Inside a pool robot's top shell, the slot for a handle pin would let the pump suck in unfiltered water; 80,000 covers a year are needed to shut it. Measured from the slot's centre on the shell wall's inner face, the slot is 64.4 mm long and 10.4 mm high, and a 16 mm pin head, which stands 3 mm inward when straight, can sit at −27, 0 or +27 mm and tilt by up to 9.6 degrees about the handle's middle, 147 mm from the head's inner face. Two 2.9 mm screws that hold a bracket outside can come from within, 30 mm to each side and 19.5 mm above the centre, and the wall leans by 0.6 degrees. Take the pump's suction as 17 kPa.

The pin's head has to move, so a flat plate won't do. The cover is a plate 82 mm long and 37 mm high with a long cup in it. The cup is 73 mm by 18.5 mm at its mouth and leaves 4.2 mm in front of the head. A tilt of 9.6 degrees draws the head inward by 147 × (1 − cos 9.6°) = 2.1 mm and its edge by another 8 × sin 9.6° = 1.3 mm, which leaves 0.8 mm.

The bracket's own two screws pass through the plate, so the cover adds no screws. Its back is cut to the wall's lean and lies flat. The plate is 2 to 2.4 mm thick and the cup's floor 2 mm, in ASA, from a plain two-plate mould.

Suction draws the cover away from the wall with about 52 N, and only its upper edge is screwed. Without ribs, the strip between the screws and the cup, 8.25 mm high and 2.1 mm thick, is too limp for that: it bends by 570 N·mm × 8.25 mm / (2,000 MPa × 64 mm⁴) = 0.037 rad, and the lower edge, 28 mm below it, lifts by about 1 mm and leaks. So the plate has four ribs on the cup's side, 1.5 mm thick and 6 mm high, from close under its upper edge to the cup: a pair 9 mm apart astride each screw, with room between them for its head and the driver. They raise the strip's 64 mm⁴ to about 620 mm⁴, which makes it ten times as stiff and brings the lift down to about 0.1 mm. How well the lower edge seals has to be tested.

The model, in CadQuery:

```python
"""Slot cover. The slot's centre on the wall's inner face is at (0, 217, 150); x runs along the slot, y up and z outward through the wall."""

import math
import cadquery as cq

WALL = 2.5
THIN = 2.0
DRAFT, LEAST_DRAFT = 1.0, 0.6
SMALL = 2.9  # thread-forming screws
CLEAR = {SMALL: 3.3}
PIVOT_Z = 217
NOTCH_PITCH = 27
FRAME_WALL = 2.8
BRACKET_IN = 153
BRACKET_UNDER = 198
BRACKET_SCREWS = ((-30, 236.5), (30, 236.5))
PIN_HEAD = BRACKET_IN - 3.5


def slope(degrees):
    return math.tan(math.radians(degrees))


def drafted(width, height, radius, at, start, end, draft=DRAFT):
    """A rounded block that has its size at start and narrows toward end."""

    def section(level, inset):
        sketch = cq.Sketch().rect(width - 2 * inset, height - 2 * inset)
        if radius:
            sketch = sketch.vertices().fillet(radius - inset).reset()
        return sketch.moved(cq.Location((at[0], at[1], level)))

    return (
        cq.Workplane("XY")
        .placeSketch(section(start, 0), section(end, abs(end - start) * slope(draft)))
        .loft(ruled=True)
    )


CHEEK_BACK = cq.Plane(
    origin=(0, BRACKET_UNDER - FRAME_WALL, BRACKET_IN - FRAME_WALL),
    xDir=(1, 0, 0),
    normal=(0, slope(LEAST_DRAFT), 1),
)
SLOT_COVER_FACE = BRACKET_IN - 5.3

# Closes the handle's slot from inside, over the head of the pin, against the pump's suction
cup_width, cup_height, cup_radius = 2 * NOTCH_PITCH + 19, 18.5, 8
floor = PIN_HEAD - WALL - 4.2
bottom, top = PIVOT_Z - 13, BRACKET_SCREWS[0][1] + 4.5

cover = drafted(82, top - bottom, 4, (0, (bottom + top) / 2), BRACKET_IN - 2, SLOT_COVER_FACE)
cover = cover.union(
    drafted(
        cup_width + 2 * THIN,
        cup_height + 2 * THIN,
        cup_radius + THIN,
        (0, PIVOT_Z),
        SLOT_COVER_FACE + 1,
        floor - THIN,
    )
)

# Ribs astride each screw stiffen the strip above the cup; the cup's hollow, cut next, trims their ends
for x, y in BRACKET_SCREWS:
    low, high = PIVOT_Z + 8, y + 4
    for way in (-1, 1):
        cover = cover.union(
            drafted(
                1.5,
                high - low,
                0,
                (x + way * 4.5, (low + high) / 2),
                SLOT_COVER_FACE + 1,
                SLOT_COVER_FACE - 6,
                LEAST_DRAFT,
            )
        )

cover = cover.cut(drafted(cup_width, cup_height, cup_radius, (0, PIVOT_Z), BRACKET_IN - 2, floor))
cover = cover.cut(
    cq.Workplane("XY", origin=(0, 0, SLOT_COVER_FACE))
    .pushPoints(BRACKET_SCREWS)
    .circle(CLEAR[SMALL] / 2)
    .extrude(BRACKET_IN - SLOT_COVER_FACE)
)
cover = cover.cut(cq.Workplane(CHEEK_BACK).rect(200, 200).extrude(10))

result = cover
```
